The angle sensor at the back of a servo motor sits in a round case that needs a lid against knocks and loose wires. The case's rim, our datum, is 75 mm outside and 52.4 inside, with M3 threads 7 mm deep on a 64 mm circle at 30, 150 and 270°; a rubber grommet fills a 5 mm slot through the rim at 90° and must be kept from lifting out. On the axis the spinning 10 mm shaft end stops only 0.5 mm below the rim, and a fitter has to reach its 5 mm hexagon socket without removing anything. An outer cover keeps out dirt and water. The quantity is 3,000 a year.

A flat disc does the whole job, so it is laser-cut from 1.5 mm DC01 and needs no forming tool at this quantity. Tumbling takes off the burr and zinc plating stops rust.

It is 75 mm across, flush with the case, and so lies over the grommet's slot and holds the rubber down. Three 3.4 mm holes take M3 x 8 screws, which reach 6.5 mm into the 7 mm threads.

The centre hole is 11 mm. It passes the hexagon key, and it is larger than the 10 mm shaft end, so if the shaft moves rearward it enters the hole and does not rub on the lid. The hole leaves the sensor open to dust, which is acceptable only because an outer cover goes over it.

CAD program (OpenSCAD, mm):

```openscad
// Resolver cover.

$fn = 96;

CASE_D = 75;
COVER_T = 1.5;
CASE_PCD = 64;
KEY_HOLE = 11;
LID_HOLE = 3.4;

module circle_of(d, count, first = 0) {
    for (k = [0 : count - 1])
        rotate(first + 360 * k / count)
            translate([d / 2, 0])
                children();
}

linear_extrude(height = COVER_T)
    difference() {
        circle(d = CASE_D, $fn = 192);
        circle(d = KEY_HOLE);
        circle_of(CASE_PCD, 3, 30)
            circle(d = LID_HOLE);
    }
```
